A head hangs from an arm, and this part fixes the arm to a round column at any height and angle. Users loosen and tighten it with a hex key.

Datum: the column's axis at the part's underside; x towards the arm. The column is hard chromed, 24.94 mm across, and must not be scratched. The arm's flat face lies at x = 30 mm, upright and parallel to the column. It is held by four M5 × 16 screws at y = ±8, z = 6 and 32, which reach 11.5 mm past that face, and by two 4 × 12 mm dowels at y = ±8, z = 19, half in each part.

Clamped, the joint must hold 5 N m about the column and carry a 12 N head about 200 mm out. It may take up to 43 mm of the column's length. Workshop air with some adhesive; 200 a year.

To grip without marking the chrome, the block closes round the column instead of pressing a screw on it. It is milled from 6061 and anodised, bored to 25 mm, and slit 1.5 mm wide on the side away from the arm. Slitting comes last, so that the bore stays round while it is cut.

Two M5 screws cross the slit 20 mm from the axis. At 2 N m each they pull 4,000 N together. With a friction of 0.15 on both jaws at 12.5 mm radius, that holds 15 N m, three times the need before the loss from closing the slit. The walls beside the bore are 5.5 mm thick, thin enough to flex.

The height is 38 mm, with the screws 24 mm apart, so the block grips at both ends and the head can't rock it. Towards the arm there are 17.5 mm of solid metal for 13 mm deep threads and the dowel holes.

The part in FreeCAD (millimetres):

```python
"""Clamp block."""

import FreeCAD as App
import Part
from FreeCAD import Vector

UP = Vector(0, 0, 1)
RIGHT = Vector(1, 0, 0)
FRONT = Vector(0, -1, 0)
REAR = Vector(0, 1, 0)
LEAD_IN = 0.5
PITCH = {3: 0.5, 4: 0.7, 5: 0.8, 6: 1.0, 8: 1.25}
CLEARANCE = {3: 3.4, 4: 4.5, 5: 5.5, 6: 6.6}
COUNTERBORE = {3: 6.5, 4: 8, 5: 9.5, 6: 11}


def core_size(m):
    return round(m - PITCH[m], 1)


COLUMN_D = 25
CLAMP_LEFT, CLAMP_RIGHT, CLAMP_W, CLAMP_H, CLAMP_SLIT = -27, 30, 36, 38, 1.5
PINCH_X, PINCH_Z, PINCH_SUNK = -20, (7, 31), 5.5
ARM_SCREWS = [(y, z) for z in (6, 32) for y in (-8, 8)]
DOWEL_D, DOWEL_L = 4, 12
ARM_DOWELS = [(y, CLAMP_H / 2) for y in (-8, 8)]


def bore(point, up, d, depth):
    return Part.makeCylinder(d / 2, depth, Vector(*point), up * -1)


def block(x, y, z):
    """A box between the pairs of coordinates."""
    return Part.makeBox(x[1] - x[0], y[1] - y[0], z[1] - z[0], Vector(x[0], y[0], z[0]))


def counterbored(m, point, up, depth, sunk):
    return [bore(point, up, CLEARANCE[m], depth), bore(point, up, COUNTERBORE[m], sunk)]


def tapped(m, point, up, depth, through=False):
    """A blind hole is drilled two pitches past the thread."""
    tools = [bore(point, up, m, depth)]
    if not through:
        tools.append(bore(point, up, core_size(m), depth + 2 * PITCH[m]))
    return tools


def dowel_hole(point, up):
    """A blind hole, drilled one millimetre past the reamer."""
    depth = DOWEL_L / 2
    return [bore(point, up, DOWEL_D, depth), bore(point, up, DOWEL_D - 0.2, depth + 1)]


def column_seat(height):
    """The bore that the column slides in, with a lead-in at each end."""
    r = COLUMN_D / 2
    return [
        Part.makeCylinder(r, height),
        Part.makeCone(r + LEAD_IN, r, LEAD_IN),
        Part.makeCone(r, r + LEAD_IN, LEAD_IN, Vector(0, 0, height - LEAD_IN), UP),
    ]


part = block((CLAMP_LEFT, CLAMP_RIGHT), (-CLAMP_W / 2, CLAMP_W / 2), (0, CLAMP_H))
corners = [e for e in part.Edges
           if abs(e.CenterOfMass.x - CLAMP_LEFT) < 1e-6 and abs(abs(e.CenterOfMass.y) - CLAMP_W / 2) < 1e-6]
part = part.makeFillet(2, corners)

tools = column_seat(CLAMP_H)
tools.append(block((CLAMP_LEFT, 0), (-CLAMP_SLIT / 2, CLAMP_SLIT / 2), (0, CLAMP_H)))
for z in PINCH_Z:
    tools += counterbored(5, (PINCH_X, -CLAMP_W / 2, z), FRONT, CLAMP_W / 2, PINCH_SUNK)
    tools += tapped(5, (PINCH_X, CLAMP_W / 2, z), REAR, CLAMP_W / 2, through=True)
for y, z in ARM_SCREWS:
    tools += tapped(5, (CLAMP_RIGHT, y, z), RIGHT, 13)
for y, z in ARM_DOWELS:
    tools += dowel_hole((CLAMP_RIGHT, y, z), RIGHT)

for tool in tools:
    part = part.cut(tool)

result = part.removeSplitter()
Part.show(result)
```
